This is the backbone of a server's drive tray. Sizes in mm run from the drive's centreline (x, right), the tray's front face (y) and the tray's underside (z).

- Drive: 101.6 x 147, base z 4, front y 8.9. Its 6-32 x 6 flat-head screws, at y 25.8 and 127.4, z 10.35, may enter 3.56.
- Bay tracks, from y 19.4 back: 108.1 apart, floors z 5, heights 18.8 left and 21 right.
- Lever: 1 mm steel channel, 15.5 high outside, x -27.9 to 46.9, on a 2.6 pin at x 45.9, y 4.7. Open 50°, its 1 mm thick tail presses 195 N, 10.7 from the pin. Its catch stud, at x -23.3, has a 9 mm head that reaches back to y 6.2. Its spring, 4.2 across and 5.1 high with 10 mm legs, sits round the pin.
- Thumb slider: 10.6 x 10.4, left of the lever, moves 2.5. Two barbed legs keep it in, and a coil spring 3.5 across, 7.5 long as fitted, returns it.
- Light guide: two 1.6 x 2.1 bars along the left inner side.
- 60 °C; UL 94 V-0; moulds without lifters.
- 200,000 a year.

The drive can brace its own carrier, so the frame is two rails and a low front bar, moulded in one piece from PC-ABS V-0. The rails are 3 and 2.5 mm thick, which lets the screws enter 3.0 and 3.5 mm. The thicker left rail holds the light guide's grooves and keeps 1.15 mm of wall behind them.

Bowed edges, most of them slit behind to make springs, take up the play in the tracks.

The bar is hollowed from below into five pockets with 1.4 mm ribs. At its right end two knuckles, each 3.7 mm high, carry the pin. Behind them a stop 7.6 mm long meets the lever's tail: 195 / (7.6 x 1) = 26 MPa.

The grooves face the other rail. The part therefore leans 13° in its mould, and the slide that forms them rises 102 x tan 13° = 23.5 mm on its way across and clears that rail.

The part in CadQuery (millimetres):

```python
"""Frame."""

import math

import cadquery as cq

BAY_W = 102
DRIVE_BASE = 4
HOLE_Z = DRIVE_BASE + 6.35
SCREW_Y, SCREW_PITCH = 25.8, 101.6   # the longest drive, at its hole tolerances, clears the bar
SCREW_D = 4                   # 6-32 UNC x 6, which comes with the drive and enters it by 3 on the left, 3.5 on the right
SCREW_HEAD_D = 7.1            # ASME B18.6.3 flat head, 100 degrees, in the outer faces
SPARE_Y, SPARE_D = (19.5, 46.5), 2.7
LEAN, DRAFT = 13, 0.6
SLOPE, TAPER = math.tan(math.radians(LEAN)), math.tan(math.radians(DRAFT))
SHEET = 1                                            # the lever's, which lies round the bar
WALL, GAP, CORNER_R = 2.2, 0.2, 0.8
LEFT, RIGHT = -54, 53.5
FRONT_H, FRONT_D = 15.5, 8
MID = FRONT_H / 2
BLOCK_X, BLOCK_R, BLOCK_CUT = -28.5, 0.8, 2          # latch block: right end, front edges, cut corner
GATE_Z = (1.9, 3.6)                                  # land for the gate on that corner
POST_X, POST_Y, POST_Z = 50.3, 0.5, 4                # hinge post: left, front and lower face
PIVOT_X, PIVOT_Y = 45.9, 4.7
KNUCKLE_R = FRONT_D - PIVOT_Y
BAR_Y, BAR_Z = PIVOT_Y - KNUCKLE_R, SHEET + GAP
BAR_H = FRONT_H - 2 * BAR_Z
BAR_CHAMFER = 0.7                                    # runs on round the knuckle and clears the lever's bends
STOP_LAND = 1.2                                      # beside the heel's stop, under the post
BAR_WALL, RIB, POCKETS = 2.1, 1.4, 5                 # coring from below, between two whole walls
CATCH_X, CATCH_H, POCKET_Y = -16.7, 9.6, 6.8         # pocket for the catch stud
HINGE_X, HINGE_H = 32.5, 5.7                         # pocket for the lever spring, open up to the post
CORED_X, NOOK_X, NOOK_Z = -42.8, -49.2, 12.5         # the block's hollow, and the nook in which the pipes swing in
STOP = [(-6, 5.5), (-13.5, 6.8)]
STOP_FOOT, STOP_H = -21, DRIVE_BASE - 2 * GAP
RAIL_Z, LEFT_TOP, RIGHT_TOP = 5.5, 23, 25.4
RAIL_L = 158                  # 2.1 past the drive, 1.4 short of the backplane behind an SFF-8482 receptacle of standard height
LEFT_RAIL = [(FRONT_D, GATE_Z[1]), (16, RAIL_Z, 5), (RAIL_L - 8, RAIL_Z, 5), (RAIL_L, 7, 0.5), (RAIL_L, 22, 0.5),
             (RAIL_L - 10, LEFT_TOP, 5), (12.5, LEFT_TOP, 4), (8.7, FRONT_H, 1), (FRONT_D, FRONT_H)]
TIP_BEVEL = [(LEFT, RAIL_L - 8, LEFT_TOP), (LEFT, RAIL_L, 20.5), (LEFT + 2, RAIL_L, 22)]   # leads the left rail into its track
RIGHT_RAIL = [(POST_Y, POST_Z), (FRONT_D, POST_Z), (14, RAIL_Z, 5), (147, RAIL_Z, 2), (154, 9, 2), (154, 16, 2),
              (151, 18.5, 1), (142, 18.5, 0.5), (142, RIGHT_TOP, 0.8), (124.5, RIGHT_TOP, 0.5), (124.5, 23, 0.5),
              (118.5, RIGHT_TOP, 2), (12.2, RIGHT_TOP, 3), (8.4, FRONT_H, 0.6), (POST_Y, FRONT_H)]
RELIEF_DEPTH = 1              # two shallow reliefs in the right rail's inner face
RELIEFS = [[(56.7, 0), (67.3, 0), (67, 22.5), (57, 22.5)],
           [(131.2, 0), (145.2, 0), (145, 9), (140.2, 14), (140, 22.5), (131.5, 22.5)]]
WINDOW_AT, WINDOW = (81.7, 21.4), (8.8, 2.4)
EYE_AT, EYE_D = (121, 21.8), 1.5
BOW_Y, BOW_L, BOW_RISE = (45, 107), 22, 0.8          # bowed beams that bear in the bay's tracks
BEAM, SLIT, SLIT_L, NUB_L = 1.1, 1.1, 19, 5
PIPE_X = -52.75
PIPE_W = 2.1
PIPE_R = 6
PIPE_PLAY = 0.15
NOSE_Y, NOSE_Z, RUN_Z, TAIL_Z = 0.1, (5.95, 11.15), (15.7, 19.5), 10
RISE_Y = 9.5                  # both bars run straight through the block, then rise at 45 degrees
RISES = [[(NOSE_Y, low), (RISE_Y, low), (RISE_Y + high - low, high)] for low, high in zip(NOSE_Z, RUN_Z)]
PIPES = [[*RISES[0], (128, RUN_Z[0]), (RAIL_L - 5, TAIL_Z), (RAIL_L, TAIL_Z)], [*RISES[1], (RAIL_L, RUN_Z[1])]]
GROOVE_X, GROOVE_W = PIPE_X - 0.1, PIPE_W + 2 * PIPE_PLAY
BRIDGE_Y, BRIDGE_W, BRIDGE_Z = 22, 2.6, sum(RUN_Z) / 2
TIE_Y, TAB_TOP = (52, 102), 21.5
PEG_HOLE_D = 1.7
STAKE_D = 2.8
LAMP_W, LAMP_WALL = 2, 1.5
HEEL = 1
SWING = 50
STUD_HEAD_D = 9
CATCH_Y = 5.3
RIVET_D = 2.6
PLAY = 0.1
LATCH_X, TRAVEL = BLOCK_X - GAP, 2.5
PAD_L = 10.6
PAD_H = 10.4
PAD_BOW = 2.6
PAD_BACK = 1.5
RECESS_Y = PAD_BACK + 0.1
RECESS_H = PAD_H + 1                                                 # the stub of the pad's gate slides clear
TROUGH_X, TROUGH_H, TROUGH_Y = -39, 3.9, CATCH_Y + 0.1               # the tooth slides on its floor and cannot tip
TROUGH_BACK = 6.6
LEG_X = -2
LEG_W = 5.5
LEG_Z = 3.1
LEG_SLOT_X = LATCH_X + LEG_X - LEG_W - TRAVEL - GAP, LATCH_X + LEG_X + 0.05   # its right wall stops the legs
LEG_SLOT_Z = LEG_Z - GAP, 5


def rounded(x, corners):
    """A polygon in the YZ plane at x, its corners rounded where they have a radius; the first has none."""
    outline = cq.Workplane("YZ", origin=(x, 0, 0)).moveTo(*corners[0][:2])
    for before, corner, after in zip(corners, corners[1:], corners[2:] + corners[:1]):
        if len(corner) == 3:
            point = cq.Vector(*corner[:2])
            back = (cq.Vector(*before[:2]) - point).normalized()
            on = (cq.Vector(*after[:2]) - point).normalized()
            setback = corner[2] / math.tan(back.getAngle(on) / 2)
            start, end = point + back * setback, point + on * setback
            outline = outline.lineTo(start.x, start.y).tangentArcPoint((end.x, end.y), relative=False)
        else:
            outline = outline.lineTo(*corner)
    return outline.close()


def span(x0, x1, height, middle=MID, radius=0):
    """A rectangle from x0 to x1."""
    face = cq.Sketch().push([((x0 + x1) / 2, middle)]).rect(x1 - x0, height).reset()
    return face.vertices().fillet(radius).reset() if radius else face


def band(points, radius, width):
    """The corners of a strip of even width along a line with round bends."""
    headings = [math.atan2(y1 - y0, x1 - x0) for (x0, y0), (x1, y1) in zip(points, points[1:])]
    left, right = [], []
    for (x, y), before, after in zip(points, headings[:1] + headings, headings + headings[-1:]):
        turn, middle = after - before, (before + after) / 2
        reach = width / 2 / math.cos(turn / 2)
        dx, dy = -reach * math.sin(middle), reach * math.cos(middle)
        inset = math.copysign(width / 2, turn)
        left.append((x + dx, y + dy, radius - inset) if turn else (x + dx, y + dy))
        right.append((x - dx, y - dy, radius + inset) if turn else (x - dx, y - dy))
    return left + right[::-1]


def rail(x, thickness, corners, top, slit_edges):
    """A rail with its bows, slits and holes."""
    side = rounded(x, corners).extrude(thickness)
    for y in BOW_Y:
        for z, out in ((RAIL_Z, -1), (top, 1)):
            side = side.union(
                cq.Workplane("YZ", origin=(x, 0, 0))
                .moveTo(y - BOW_L / 2, z)
                .threePointArc((y, z + out * BOW_RISE), (y + BOW_L / 2, z))
                .close()
                .extrude(thickness)
            )
            if z in slit_edges:
                path = [(-SLIT_L / 2, 0.1), (-NUB_L / 2, BOW_RISE), (0, 0.1), (NUB_L / 2, BOW_RISE), (SLIT_L / 2, 0.1)]
                slit = band([(y + u, z + out * (v - BEAM - SLIT / 2)) for u, v in path], 2, SLIT)
                side = side.cut(rounded(x, slit).extrude(thickness))
    return side.cut(
        cq.Workplane("YZ", origin=(x, 0, 0))
        .pushPoints([(y, HOLE_Z) for y in SPARE_Y])
        .circle(SPARE_D / 2)
        .extrude(thickness)
    )


def pipe_outline():
    """The two bars seen from the side, with their bridge and ties, and play all round."""
    outline = [band(path, PIPE_R, GROOVE_W) for path in PIPES]
    half, low = BRIDGE_W / 2 + PIPE_PLAY, RUN_Z[0] - PIPE_PLAY
    for y, top in ((BRIDGE_Y, RUN_Z[1]), *((y, TAB_TOP + PIPE_PLAY) for y in TIE_Y)):
        outline.append([(y - half, low), (y + half, low), (y + half, top), (y - half, top)])
    return outline


def pipe_grooves():
    """Blind grooves in the left rail's inner face; their upper walls slope with the slide that forms them"""
    grooves = cq.Workplane("XY")
    for corners in pipe_outline():
        floor = cq.Face.makeFromWires(rounded(GROOVE_X, corners).val())
        for slope in (0, SLOPE):
            grooves = grooves.union(cq.Solid.extrudeLinear(floor, cq.Vector(LAMP_W, 0, LAMP_W * slope)))
    front = cq.Workplane("XY", origin=(GROOVE_X, 0, 0)).box(4 * LAMP_W, FRONT_D, 2 * FRONT_H, centered=(True, False, False))
    return grooves.cut(front)


def coring(x0, x1, y0, y1, top, plumb=False, radius=0):
    """A pocket from below that leans with the mould; its left wall may be plumb."""
    lean, draft = top * SLOPE, top * TAPER
    roof = span(x0, x1, y1 - y0, (y0 + y1) / 2, radius)
    mouth = span(x0 if plumb else x0 + lean - draft, x1 + lean + draft, y1 - y0 + 2 * draft, (y0 + y1) / 2, radius)
    return cq.Workplane("XY").placeSketch(mouth, roof.moved(cq.Location(cq.Vector(0, 0, top)))).loft(ruled=True)


def block_coring():
    """The latch block's hollow, the nook beside the pipes, and the ledge for the barbs"""
    return [coring(-BAY_W / 2, CORED_X, WALL + GAP, FRONT_D - WALL, NOOK_Z, plumb=True),
            coring(-BAY_W / 2, NOOK_X, LAMP_WALL, FRONT_D + 1, NOOK_Z, plumb=True),
            coring(*LEG_SLOT_X, TROUGH_BACK, FRONT_D + 1, MID + LEG_Z, plumb=True)]


# Latch block; the top of its right end leans with the mould
frame = (
    cq.Workplane("XZ")
    .polyline([(LEFT + BLOCK_CUT, 0), (BLOCK_X, 0), (BLOCK_X, BAR_Z + BAR_H), (BLOCK_X - 0.3, FRONT_H), (LEFT, FRONT_H),
               (LEFT, GATE_Z[1]), (LEFT + (GATE_Z[1] - GATE_Z[0]) * SLOPE, GATE_Z[0])])
    .close()
    .extrude(-FRONT_D)
    .edges("|X").edges("<Y")
    .fillet(BLOCK_R)
)

# Bar, knuckle and hinge post; the open lever's heel lands flat on the slanted face, as its tail meets the stop
swing = math.radians(SWING)
slant_x = PIVOT_X + HEEL * math.cos(swing) + (KNUCKLE_R - 1) * math.sin(swing)
slant_y = PIVOT_Y + HEEL * math.sin(swing) - (KNUCKLE_R - 1) * math.cos(swing)
stop_y = slant_y - (POST_X - slant_x) / math.tan(swing)
bar = (
    cq.Workplane("XY", origin=(0, 0, BAR_Z))
    .polyline([(BLOCK_X, BAR_Y), (PIVOT_X, BAR_Y), (PIVOT_X, PIVOT_Y), (slant_x, slant_y), (POST_X, stop_y),
               (POST_X + STOP_LAND, stop_y), (POST_X + STOP_LAND, FRONT_D), (BLOCK_X, FRONT_D)])
    .close()
    .extrude(BAR_H)
)
bar = bar.cut(
    cq.Workplane("YZ", origin=(BLOCK_X, 0, 0))
    .pushPoints([(BAR_Y, BAR_Z), (BAR_Y, BAR_Z + BAR_H)])
    .polygon(4, 2 * BAR_CHAMFER)
    .extrude(PIVOT_X - BLOCK_X)
)
knuckle = (
    cq.Workplane("YZ", origin=(PIVOT_X, 0, 0))
    .polyline([(PIVOT_Y, BAR_Z), (BAR_Y + BAR_CHAMFER, BAR_Z), (BAR_Y, BAR_Z + BAR_CHAMFER),
               (BAR_Y, BAR_Z + BAR_H - BAR_CHAMFER), (BAR_Y + BAR_CHAMFER, BAR_Z + BAR_H), (PIVOT_Y, BAR_Z + BAR_H)])
    .close()
    .revolve(90, (PIVOT_Y, 0, 0), (PIVOT_Y, 1, 0))
)
post = cq.Workplane("XY", origin=(POST_X, POST_Y, POST_Z)).box(
    RIGHT - POST_X, FRONT_D - POST_Y, FRONT_H - POST_Z, centered=False
)
frame = frame.union(bar).union(knuckle).union(post)
frame = frame.cut(  # draft on the rear face
    cq.Workplane("YZ")
    .polyline([(FRONT_D, 0), (FRONT_D, FRONT_H), (FRONT_D - FRONT_H * TAPER, FRONT_H)])
    .close()
    .extrude(BAY_W / 2, both=True)
)

# Stop for the tail; above the tail it runs on as a gusset behind the knuckle
for x, y, z in ((STOP[0][0] - 0.5, KNUCKLE_R, 0), (KNUCKLE_R, KNUCKLE_R - GAP, BAR_Z)):
    frame = frame.union(
        cq.Workplane("XY", origin=(PIVOT_X, PIVOT_Y, z))
        .polyline([(STOP_FOOT, KNUCKLE_R + 1), (STOP_FOOT, y), (x, y), *STOP])
        .close()
        .extrude(STOP_H - z)
    )

# Rails
left_rail = rail(LEFT, -BAY_W / 2 - LEFT, LEFT_RAIL, LEFT_TOP, [RAIL_Z])
top_point, tip, inner_point = (cq.Vector(*p) for p in TIP_BEVEL)
bevel = cq.Plane(origin=tip, xDir=top_point - tip, normal=(top_point - tip).cross(inner_point - tip))
left_rail = left_rail.cut(cq.Workplane(bevel).rect(40, 40).extrude(5))

right_rail = rail(RIGHT, BAY_W / 2 - RIGHT, RIGHT_RAIL, RIGHT_TOP, [RAIL_Z, RIGHT_TOP])
right_rail = right_rail.cut(
    cq.Workplane("YZ", origin=(RIGHT, 0, 0))
    .pushPoints([WINDOW_AT])
    .rect(*WINDOW)
    .extrude(BAY_W / 2 - RIGHT)
    .edges("|X")
    .fillet(0.5)
)
right_rail = right_rail.cut(
    cq.Workplane("YZ", origin=(RIGHT, 0, 0)).pushPoints([EYE_AT]).circle(EYE_D / 2).extrude(BAY_W / 2 - RIGHT)
)
for relief in RELIEFS:
    right_rail = right_rail.cut(
        cq.Workplane("YZ", origin=(BAY_W / 2, 0, 0)).polyline(relief).close().extrude(RELIEF_DEPTH)
    )
frame = frame.union(left_rail).union(right_rail)

left_face = cq.Workplane("ZY", origin=(LEFT, 0, 0))
right_face = cq.Workplane("YZ", origin=(RIGHT, 0, 0))
screws = [SCREW_Y + k * SCREW_PITCH for k in (0, 1)]
frame = (
    frame.copyWorkplane(left_face)
    .pushPoints([(HOLE_Z, y) for y in screws])
    .cskHole(SCREW_D, SCREW_HEAD_D, 100, 4)
)
frame = (
    frame.copyWorkplane(right_face)
    .pushPoints([(y, HOLE_Z) for y in screws])
    .cskHole(SCREW_D, SCREW_HEAD_D, 100, 4)
)

# Seat of the light pipe: grooves, peg holes, and the windows, which run on through the block
frame = frame.cut(pipe_grooves())
frame = (
    frame.copyWorkplane(left_face)
    .pushPoints([(BRIDGE_Z, y) for y in TIE_Y])
    .cskHole(PEG_HOLE_D, STAKE_D, 90, 2)
)
frame = frame.cut(
    cq.Workplane("XZ")
    .pushPoints([(GROOVE_X + LAMP_W / 2, z) for z in NOSE_Z])
    .rect(LAMP_W, GROOVE_W)
    .extrude(-FRONT_D)
)

# Recess for the pad, trough for its spring and slots for its legs
recess_tip = -PAD_L - TRAVEL
frame = frame.cut(
    cq.Workplane("XZ", origin=(LATCH_X, 0, MID))
    .moveTo(recess_tip + PAD_BOW, RECESS_H / 2)
    .lineTo(GAP, RECESS_H / 2)
    .lineTo(GAP, -RECESS_H / 2)
    .lineTo(recess_tip + PAD_BOW, -RECESS_H / 2)
    .threePointArc((recess_tip, 0), (recess_tip + PAD_BOW, RECESS_H / 2))
    .close()
    .extrude(-RECESS_Y)
    .edges("|Y").edges("<X")
    .fillet(RECESS_H / 4)
)
frame = frame.cut(
    cq.Workplane("XZ", origin=(0, BAR_Y, 0))
    .placeSketch(span(TROUGH_X, BLOCK_X + 1, TROUGH_H))
    .extrude(BAR_Y - TROUGH_Y, taper=DRAFT)
)
for way in (-1, 1):
    frame = frame.cut(
        cq.Workplane("XZ", origin=(0, RECESS_Y, 0))
        .placeSketch(span(*LEG_SLOT_X, LEG_SLOT_Z[1] - LEG_SLOT_Z[0], MID + way * sum(LEG_SLOT_Z) / 2))
        .extrude(RECESS_Y - FRONT_D, taper=DRAFT)
    )
for hollow in block_coring():
    frame = frame.cut(hollow)

# Pockets in the bar
pitch = (HINGE_X - RIB - BAR_WALL - CATCH_X) / POCKETS
for k in range(POCKETS):
    frame = frame.cut(
        coring(CATCH_X + k * pitch + RIB, CATCH_X + (k + 1) * pitch, BAR_Y + BAR_WALL, FRONT_D - BAR_WALL,
               BAR_Z + BAR_H - WALL, plumb=k == 0, radius=CORNER_R)
    )
for pocket in (span(BLOCK_X, CATCH_X, CATCH_H, MID, STUD_HEAD_D / 2), span(HINGE_X, POST_X, HINGE_H, MID, CORNER_R)):
    frame = frame.cut(
        cq.Workplane("XZ", origin=(0, BAR_Y, 0)).placeSketch(pocket).extrude(BAR_Y - POCKET_Y, taper=DRAFT)
    )

# after moulding, through both knuckles at once
frame = frame.cut(
    cq.Workplane("XY", origin=(PIVOT_X, PIVOT_Y, 0)).circle((RIVET_D + PLAY) / 2).extrude(FRONT_H)
)

result = frame
```
